Two of a racing quadcopter's four rotors turn anticlockwise, seen from above, and need this propeller. It sits on a flat seat 12 mm across, over an M5 shaft, under a nut with an 11 mm flange. Shaft and nut leave room for a hub at most 7.4 mm thick. Class rules limit the diameter to 129.5 mm. It should lift 16 N at about 28,000 rpm, with no more than 0.2 N m from the motor. It hits gates and ground often, and pilots want to see it in the air. The maker's plastic walls must be 1 mm or more, save at tapered edges, and thick lumps should be avoided. The yearly need is 3,000.

Three blades, 129 mm across, use nearly the whole disc that the rule allows. Clear blue polycarbonate is tough and easy to see, and moulding forms the twisted blades in one shot.

Each blade is about 15 mm wide at 26 mm radius and narrows to under 5 at the tip, flattening as it goes. The nose is round. Thickness falls from 1.8 mm near the root to 1.1 at the tip, above the 1 mm limit, and only the trailing edge tapers to 0.4. A blade of about 1.1 g, centred 29 mm out, pulls with about 275 N at 28,000 rpm. On some 22 mm² of root that is 12.5 MPa. Lift bends the root too: a third of 16 N, centred some 30 mm further out, makes 160 N mm, or about 29 MPa on a section modulus of some 5.5 mm³. Together that is about 42 MPa, before the pull straightens the blade, against about 60 for PC.

The roots thicken and blend into a hub 13 mm wide and 7 mm high, with a 5.1 mm bore. Three curved pockets, 4.5 mm deep, thin the hub between the roots. Torque and lift are to be tested.

CAD program (build123d, mm):

```python
"""Propeller CCW."""

from math import radians, tan
from build123d import *

DRAFT = 1
BLADES, HUB_D, HUB_H, HUB_BORE = 3, 13, 7, 5.1  # for the M5 propeller shaft
HUB_POCKET = (4.4, 1.4, 24, 4.5)  # radius, width, arc, depth; between the blades' roots
CAMBER = 0.045
AEROFOIL = [(1, 0), (0.93, 0.5), (0.82, 0.88), (0.66, 1), (0.43, 1), (0.2, 0.99), (0.08, 0.85), (0.02, 0.5), (0, 0)]
BLADE = [(3.5, 5.2, 4.3, -4.6, 2.3, 4.4, 3.2), (6, 5, 4.9, -4.3, 1.9, 3.8, 1.9), (9, 5.3, 5.7, -4.7, 1.3, 2.7, 1.2), (13, 6.2, 6.3, -5.8, 0.9, 2.1, 0.9), (18, 7.1, 6.5, -6.7, 0.8, 1.8, 0.8),
         (26, 7.3, 6.3, -6.7, 1, 1.6, 0.7), (36, 6.8, 5.6, -5.5, 1.3, 1.4, 0.6), (46, 5.8, 4.7, -4.3, 1.5, 1.3, 0.5), (55, 4.8, 3.9, -3.5, 1.7, 1.2, 0.4), (61, 3.8, 3.4, -3.1, 1.8, 1.2, 0.4), (64.5, 1.8, 3, -2.9, 1.9, 1.1, 0.4)]
ON_BASE = (Align.CENTER, Align.CENTER, Align.MIN)


def blade_line(row, share, hand):
    """Points from the trailing edge to the round nose: share 1 is the top face, -1 the underside, 0 the camber line."""
    r, lead, lead_z, trail, trail_z, thick, edge = row
    points = []
    for back, full in AEROFOIL:
        half = (full * thick + (1 - full) * back * edge) / 2
        points.append((r, hand * (lead + back * (trail - lead)), lead_z + back * (trail_z - lead_z) + CAMBER * (lead - trail) * 4 * back * (1 - back) + share * half))
    return points


hand = 1

with BuildPart(mode=Mode.PRIVATE) as blade:
    aerofoils = []
    for row in BLADE:
        points = blade_line(row, 1, hand) + blade_line(row, -1, hand)[-2::-1]
        with BuildLine(mode=Mode.PRIVATE) as aerofoil:
            add(Edge.make_spline([Vector(p) for p in points], parameters=list(range(len(points)))))
            Line(points[-1], points[0])
        aerofoils.append(Face(aerofoil.wire()))
    loft(aerofoils)
radius, width, arc, depth = HUB_POCKET
with BuildPart() as prop:
    Cone(HUB_D / 2 + HUB_H * tan(radians(0.6 * DRAFT)), HUB_D / 2, HUB_H, align=ON_BASE)
    with PolarLocations(0, BLADES):
        add(blade.part)
    Hole(HUB_BORE / 2)
    with BuildSketch():
        with PolarLocations(0, BLADES, 180 / BLADES):
            SlotArc(Edge.make_circle(radius, start_angle=-arc / 2, end_angle=arc / 2), width)
    extrude(amount=depth, taper=DRAFT, mode=Mode.SUBTRACT)

result = prop.part
```
